Soap for a wall dispenser is poured in here from a 500 ml bottle and runs down into a pump. The datum is the outlet's axis at the level where the container stands. The housing's inner walls there are 39.6 mm in front and 32.4 mm behind, 79.6 mm apart in front and 89.5 mm behind, opening upward by 1 degree. Its top edge is 94 mm up at the axis and slopes 6 degrees down forward; a lid above leaves 5 mm. The lid has four pockets, 16 mm wide, 21 mm either side of the middle, front and rear, and must hold yet pull off by hand. They run from 1.05 to 2.7 mm above the housing's edge; the front ones reach 42.7 mm forward of the axis, the rear ones go through the lid's wall. The pump's socket has a 10 mm bore tapering 1 in 50, with side windows 2.2 to 4.3 mm down; a hard press pulls on it with 50 N. On its floor, 7 mm down, lies a valve's silicone flange, 1.3 mm thick, which must be squeezed to seal the joint. The level must be seen through the wall. 3,000 a year.

The soap must be seen and the lid's catch must flex, so I choose natural polypropylene, which is translucent, resists soap and bends without cracking. It is injection moulded with 1.2 mm walls.

The outside follows the housing with 0.3 mm of play, which uses nearly all the room: 534 ml to the brim. The top is fully open for pouring. The rim stands 2.5 mm above the housing's edge and carries four beads, 14 mm long, that snap into the lid's pockets. The thin rim bends in to let the lid go.

Under the floor a plug, 6 mm long, enters the pump's socket with 0.08 mm of interference. Its end leaves the valve's flange 1 mm, and so squeezes it by 0.3 mm. Two square-backed barbs, 0.45 mm high and 4.5 mm wide, click into the windows. At 50 N they bear with 50 / (2 x 0.45 x 4.5) = 12 MPa, which polypropylene stands. They also fix which way the pump points.

A 6.5 mm hole lets thick soap through. The core forms it, and two slides form the barbs.

The model, in FreeCAD:

```python
"""Reservoir. Its rim stands above the case and holds the lid.

The origin is the middle of the case's lower rear edge, and the front faces -Y.
The brief's datum, on the outlet's axis, lies at (0, PUMP_Y, TANK_Z).
"""

from math import hypot, radians, tan
import FreeCAD as App
import Part
from FreeCAD import Vector

WALL = 2
DRAFT = 1
CASE_BACK_W = 95
CASE_FRONT_W = 84
CASE_DEPTH = 80
CASE_R = 11
SEAM_Z = 149.5
SEAM_SLOPE = 6
RAIL_TOP = 72
BACK_GAP = 3.2
TANK_Z = 51.5
TANK_WALL = 1.2
TANK_LIP = 2.5
PUMP_Y = -38
PLUG_D = 10
PLUG_L = 6
PRESS = 0.08
TANK_OUTLET = 6.5
PLUG_TAPER, PLUG_BARB, PLUG_BARB_W, PLUG_WINDOW = 1 / 50, 0.45, 4.5, (2.2, 4.3)  # the plug's barbs snap into windows of the pump's socket
BEAD_X = 21
BEAD_Y = {-1: -80.5, 1: -3.2}
BEAD_L = 14
X_AXIS = Vector(1, 0, 0)
Z_AXIS = Vector(0, 0, 1)


def polygon_face(points):
    return Part.Face(Part.makePolygon(points + points[:1]))


def case_body(inset, bottom, back_r):
    """The case's plan, drawn in by inset, as a long prism that opens upward by the draft."""
    flare = (CASE_BACK_W - CASE_FRONT_W) / 2 / CASE_DEPTH
    plans = []
    for z in (bottom, SEAM_Z + 20):
        grow = (z - RAIL_TOP) * tan(radians(DRAFT)) - inset
        front, back = -CASE_DEPTH - grow, -BACK_GAP + grow
        front_x, back_x = [CASE_BACK_W / 2 + y * flare + grow * hypot(1, flare) for y in (front, back)]
        plans.append([Vector(-front_x, front, z), Vector(front_x, front, z), Vector(back_x, back, z), Vector(-back_x, back, z)])
    low, high = plans

    # each slanted prism gives the two drafted sides that meet at its corner
    top = polygon_face(high)
    front_left = top.extrude(low[0] - high[0])
    back_right = top.extrude(low[2] - high[2])
    body = front_left.common(back_right).Solids[0]

    corners = [e for e in body.Edges if e.BoundBox.ZLength > 1]
    body = body.makeFillet(CASE_R - inset, [e for e in corners if e.CenterOfMass.y < -CASE_DEPTH / 2])
    corners = [e for e in body.Edges if e.BoundBox.ZLength > 1]
    return body.makeFillet(back_r, [e for e in corners if e.CenterOfMass.y > -CASE_DEPTH / 2])


def round_floor(body, radius):
    floor = min(body.Faces, key=lambda f: f.CenterOfMass.z)
    return body.makeFillet(radius, floor.Edges)


def tank_room():
    room = case_body(WALL + 0.3 + TANK_WALL, TANK_Z + TANK_WALL, back_r=2)
    return round_floor(room, 1)


def turned(profile):
    """A solid of revolution about z, from (radius, height) points."""
    return polygon_face([Vector(0, r, z) for r, z in profile]).revolve(Vector(0, 0, 0), Z_AXIS, 360)


def plug():
    """A tight plug for the pump's socket, from its root along z, with two square-backed barbs."""
    r, (ledge, end) = (PLUG_D + PRESS) / 2, PLUG_WINDOW
    barbs = turned([(0, ledge), (r + PLUG_BARB, ledge), (r + PLUG_BARB, ledge + 0.4), (r - 0.1, end - 0.1), (0, end - 0.1)])
    barbs = barbs.common(Part.makeBox(2 * PLUG_D, PLUG_BARB_W, PLUG_L, Vector(-PLUG_D, -PLUG_BARB_W / 2, 0)))
    core = turned([(0, 0), (r, 0), (r - PLUG_L * PLUG_TAPER / 2, PLUG_L), (0, PLUG_L)])
    return core.fuse(barbs)


tank = round_floor(case_body(WALL + 0.3, TANK_Z, back_r=2 + TANK_WALL), 1 + TANK_WALL)

for s, y in BEAD_Y.items():
    z = SEAM_Z + y * tan(radians(SEAM_SLOPE))
    for x in (-BEAD_X, BEAD_X):
        profile = [(-2 * s, 0), (0, 1.6), (0, 1.8), (-2 * s, 3.8)]
        bead = polygon_face([Vector(x - BEAD_L / 2, y + dy, z + dz) for dy, dz in profile]).extrude(Vector(BEAD_L, 0, 0))
        tank = tank.fuse(bead)

above_rim = Part.makeBox(300, 300, 60, Vector(-150, -150, TANK_LIP))
above_rim.Placement = App.Placement(Vector(0, 0, SEAM_Z), App.Rotation(X_AXIS, SEAM_SLOPE))
outlet = Part.makeCylinder(TANK_OUTLET / 2, SEAM_Z, Vector(0, PUMP_Y, 0))

result = (
    tank.cut(above_rim)
    .cut(tank_room())
    .fuse(plug().rotated(Vector(0, 0, 0), X_AXIS, 180).translated(Vector(0, PUMP_Y, TANK_Z)))
    .cut(outlet)
    .removeSplitter()
)
Part.show(result)
```
